Two people's hands, or one person's two, carry a pool robot by its sides, and this is the grip on the right, loaded with 75 N upward. It mounts on the chassis' flat side wall at x -149.5, which ends at z 80, with screws from inside at y -56 and 80, z 66 (mm from the floor under the robot's middle; x left, y aft, z up). A drive belt runs past between x -159 and -175, above z 90 and below z 21, the front tyre ends at y -80.5, or -77.5 with its axle slid fully aft, and the rear tyre begins at y 101. Under the grip a ledge of the chassis covers the belt's lower run; it reaches out to x -182, and its top falls from z 36 at the wall to z 31; wet hands, chlorine and 20,000 pieces a year complete the picture.

The grip must pass through the belt's loop, so it stays between z 52 and 72 and reaches out to x -201. It is a three-sided bow, 12 mm wide, moulded in ABS. Below it is open, with 3 mm walls, which keeps it light and lets it drain.

A lift of 75 N acts about 38 mm from the wall and tries to pull the screws out. Above each screw a gusset runs up the wall to z 79. It puts the pivot 13 mm from the screw, and each screw sees about 110 N. Without the gussets the pivot would lie 6 mm away and the pull would be about 240 N.

Both ends are left solid round the pilot holes, which a slide forms. The upper edges are rounded by 2.5 mm for the hand. But the fingers lift from below, on two 3 mm rims, and sharp edges there would bite into wet skin under 75 N. So both edges of each rim are rounded by 1 mm, which leaves 1 mm flat between them. The mould parts at z 53, where the outer rounds end, so that its lower half can form them.

CAD program (FreeCAD, mm):

```python
"""Right handle."""

import math
import FreeCAD as App
import Part
from FreeCAD import Vector

WALL = 3
DRAFT = 1.0
LOW_DRAFT = 0.6
LEFT = Vector(1, 0, 0)
BIG_PILOT = 3.3
SILL_Z = 80
HALF = 149.5
SIDE_TOP, SIDE_FOOT, SIDE_BAR, SIDE_SCREW_Z = 72, 52, 12, 66
SIDE_OUT = [(130, -62, 0), (186, -62, 18), (201, 86, 18), (130, 86, 0)]
SIDE_SCREWS = (SIDE_OUT[0][1] + SIDE_BAR / 2, SIDE_OUT[3][1] - SIDE_BAR / 2)


def tan(degrees):
    return math.tan(math.radians(degrees))


def outline(corners, inset=0, z=0):
    """A closed line through convex corners (x, y, radius), counter-clockwise, moved in by inset."""
    spots, ends = [Vector(c[0], c[1], z) for c in corners], []
    for k, spot in enumerate(spots):
        a = (spot - spots[k - 1]).normalize()
        b = (spots[(k + 1) % len(spots)] - spot).normalize()
        turn = math.atan2(a.cross(b).z, a.dot(b))
        inward = Vector(0, 0, 1).cross(a + b).normalize()
        corner = spot + inward * (inset / math.cos(turn / 2))
        r = corners[k][2] - inset if corners[k][2] else 0
        run = r * math.tan(turn / 2)
        ends.append((corner - a * run, corner + inward * (r / math.cos(turn / 2) - r), corner + b * run, r))
    edges = []
    for k, (a, mid, b, r) in enumerate(ends):
        if r:
            edges.append(Part.Arc(a, mid, b).toShape())
        edges.append(Part.LineSegment(b, ends[(k + 1) % len(ends)][0]).toShape())
    return Part.Wire(edges)


def prism(corners, start, end, draft=DRAFT, inset=0):
    """The outline at height start, narrowing by draft on its way to end."""
    lean = abs(end - start) * tan(draft)
    return Part.makeLoft([outline(corners, inset, start), outline(corners, inset + lean, end)], True, True)


def rib(x0, x1, y, root, tip, thick=1.6):
    """A rib along x, thick at its tip and drafted toward its root."""
    y0, y1 = y - thick / 2, y + thick / 2
    return prism([(x1, y0, 0), (x1, y1, 0), (x0, y1, 0), (x0, y0, 0)], tip, root, -LOW_DRAFT)


def chassis_form():
    """The drafted side of the chassis, where the handle sits against it."""
    side = Part.makePolygon([
        Vector(100, -100, 0),
        Vector(HALF - SILL_Z * tan(DRAFT), -100, 0),
        Vector(HALF + 10 * tan(DRAFT), -100, SILL_Z + 10),
        Vector(100, -100, SILL_Z + 10),
        Vector(100, -100, 0),
    ])
    return Part.Face(side).extrude(Vector(0, 200, 0))


def side_form(inset=0):
    hole = [(120, SIDE_OUT[0][1], 0), *SIDE_OUT[1:3], (120, SIDE_OUT[3][1], 0)]
    form = prism(SIDE_OUT, SIDE_TOP - inset, SIDE_FOOT - inset, -DRAFT, inset)
    form = form.cut(prism(hole, SIDE_TOP + 1, SIDE_FOOT - 4, DRAFT, SIDE_BAR - inset))
    return form.cut(chassis_form())


def make_left_handle():
    handle = side_form()
    rim = [e for e in handle.Edges if e.CenterOfMass.z > SIDE_TOP - 0.1 and e.CenterOfMass.x > HALF + 1]
    handle = handle.makeFillet(2.5, rim)

    block = Part.makeBox(HALF + 15, 200, 100 - (SIDE_SCREW_Z - 5), Vector(0, -100, SIDE_SCREW_Z - 5))
    handle = handle.cut(side_form(WALL).cut(block))

    # both rims, on which the fingers lift
    rims = [e for e in handle.Edges if e.CenterOfMass.z < SIDE_FOOT + 0.1 and e.CenterOfMass.x > HALF + 1]
    handle = handle.makeFillet(1, rims)

    triangle = Part.makePolygon([
        Vector(HALF - 2, -100, SIDE_TOP - 1),
        Vector(HALF + 16, -100, SIDE_TOP - 1),
        Vector(HALF - 2, -100, SILL_Z),
        Vector(HALF - 2, -100, SIDE_TOP - 1),
    ])
    gusset = Part.Face(triangle).extrude(Vector(0, 200, 0)).cut(chassis_form())
    for y in SIDE_SCREWS:
        handle = handle.fuse(gusset.common(rib(HALF - 3, HALF + 17, y, SIDE_TOP - 1, SILL_Z, WALL)))
    handle = handle.removeSplitter()

    r = (BIG_PILOT + 0.15) / 2
    for y in SIDE_SCREWS:
        handle = handle.cut(Part.makeCone(r, r - 16 * tan(LOW_DRAFT), 16, Vector(HALF - 2, y, SIDE_SCREW_Z), LEFT))
    return handle


result = make_left_handle().mirror(Vector(0, 0, 0), Vector(1, 0, 0))
Part.show(result)
```
